Needed: 20,000 pinions a year for the middle of a servo's gear train, where space rules out a separate pin to run on. Measure z from the upper face of the lower bush.

- Two bronze bushes, bore 1.5 mm and 2.3 mm long, carry the gear. At each end the bore widens to 1.85 mm over the last 0.3 mm. The lower ends at z = 0 and the upper begins at z = 6. End play 0.3 mm.
- It drives a 35-tooth wheel, module 0.4, 20°, shift -0.4, hardened and tempered steel, 9 mm away, z = 3.2 to 5.8. Ratio 3.5:1.
- A brass wheel, whose 2 mm thick web lies at z = 0.3 to 2.3, must be fixed on it. The pinion enters from above, and the web's hole can be broached to any form.
- Stall torque 0.16 N m; about 800 rpm when running free; greased.

With no pin to run on, the pinion has to be its own shaft. I turn it solid from 16MnCr5 with a 1.48 mm journal at each end, hob it, case-harden it and grind the journals and stubs in one holding, so that they run true to each other.

The ratio gives 10 teeth. A shift of +0.4 matches the wheel and thickens their roots. The toothed length is 5.7 mm between bushes 6 mm apart, which leaves the 0.3 mm of end play.

The upper journal is the weak section. The mesh puts about 60 N on it, 1.35 mm from its shoulder to the middle of the bush: 80 N mm, or 250 MPa in bending. A 0.2 mm radius eases the corner.

For the brass wheel, the lower 2.2 mm of the teeth are turned down to 4.3 mm. These stubs drive by their flanks, and they taper to a 3.6 mm pilot that finds the hole before the press begins.

CAD program (CadQuery, mm):

```python
"""Second pinion. Solid, with a journal at each end: the lower one runs below the brass wheel's web, the upper one just over the 35-tooth wheel.

Here z = 0 is the lower end of the teeth, which in the product lies 0.1 above the upper face of the lower bush.
"""

from math import acos, cos, pi, radians, sin, tan
import cadquery as cq

LEAD_IN = 0.3
PRESSURE_ANGLE = 20


class Teeth:
    def __init__(self, module, count, shift, backlash):
        self.module = module
        self.count = count
        self.shift = shift
        self.backlash = backlash

    @property
    def pitch_d(self):
        return self.module * self.count

    @property
    def tip_d(self):
        return self.pitch_d + 2 * self.module * (1 + self.shift)

    @property
    def root_d(self):
        return self.pitch_d - 2 * self.module * (1.25 - self.shift)


SECOND_PINION = Teeth(0.4, 10, 0.4, 0.015)  # at stall 1350 MPa on the flanks and 230 in the roots


class Pinion:
    """Heights in the product, where the upper face of the lower bush is at 30.8: its two ends, and the step where its teeth are turned down to the stubs that drive the wheel.

    The stubs taper to a round pilot, so that the pinion centres in the wheel and, when turned, drops into its teeth before the press begins.
    """

    def __init__(self, teeth, stub_end, step, end, stub_d, pilot_d, taper):
        self.teeth = teeth
        self.stub_end = stub_end
        self.step = step
        self.end = end
        self.stub_d = stub_d
        self.pilot_d = pilot_d
        self.taper = taper

    @property
    def length(self):
        return abs(self.end - self.stub_end)

    @property
    def stub_l(self):
        return abs(self.step - self.stub_end)


SECOND = Pinion(SECOND_PINION, 30.9, 33.1, 36.6, 4.3, 3.6, 0.7)
JOURNAL_L, JOURNAL_PLAY, JOURNAL_ROOT_R = 2.1, 0.02, 0.2  # the second pinion is cut on its own shaft


class Bush:
    def __init__(self, d, bore, length, press):
        self.d = d
        self.bore = bore
        self.length = length
        self.press = press


JOURNAL_BUSH = Bush(2.5, 1.5, 2.3, 0.03)  # one at each end


def polar(radius, angle):
    return radius * cos(angle), radius * sin(angle)


def tooth_outline(teeth):
    """Involute teeth with rounded roots, the first on +X."""
    base = teeth.pitch_d / 2 * cos(radians(PRESSURE_ANGLE))
    tip, root = teeth.tip_d / 2, teeth.root_d / 2
    foot = root + teeth.module / 4
    thickness = teeth.module * (pi / 2 + 2 * teeth.shift * tan(radians(PRESSURE_ANGLE))) - teeth.backlash

    def half(r):
        roll = acos(min(base / r, 1))
        return thickness / teeth.pitch_d + tan(radians(PRESSURE_ANGLE)) - radians(PRESSURE_ANGLE) - tan(roll) + roll

    radii = [foot + (tip - foot) * k / 5 for k in range(6)]
    pitch = 2 * pi / teeth.count
    outline = cq.Workplane("XY").moveTo(*polar(foot, -half(foot)))
    for k in range(teeth.count):
        middle = k * pitch
        outline = (
            outline
            .spline([polar(r, middle - half(r)) for r in radii[1:]], includeCurrent=True)
            .threePointArc(polar(tip, middle), polar(tip, middle + half(tip)))
            .spline([polar(r, middle + half(r)) for r in radii[-2::-1]], includeCurrent=True)
            .threePointArc(polar(root, middle + pitch / 2), polar(foot, middle + pitch - half(foot)))
        )
    return outline.close()


def pinion_teeth(pinion):
    """Stub end down, on z = 0."""
    stub, outside = pinion.stub_d / 2, pinion.teeth.tip_d / 2 + 1
    turned_off = (
        cq.Workplane("XZ")
        .polyline([(pinion.pilot_d / 2, 0), (outside, 0), (outside, pinion.stub_l), (stub, pinion.stub_l), (stub, pinion.taper)])
        .close()
        .revolve(360, (0, 0, 0), (0, 1, 0))
    )
    return tooth_outline(pinion.teeth).extrude(pinion.length).cut(turned_off)


radius = (JOURNAL_BUSH.bore - JOURNAL_PLAY) / 2
shaft = cq.Workplane("XY", origin=(0, 0, -JOURNAL_L)).circle(radius).extrude(SECOND.length + 2 * JOURNAL_L)
gear = pinion_teeth(SECOND).union(shaft)
rims = gear.edges("%CIRCLE").filter(lambda e: abs(e.radius() - radius) < 0.001).sort(lambda e: e.Center().z)
gear = rims[1:3].fillet(JOURNAL_ROOT_R)
gear = gear.faces("<Z or >Z").edges().chamfer(LEAD_IN)

result = gear
```
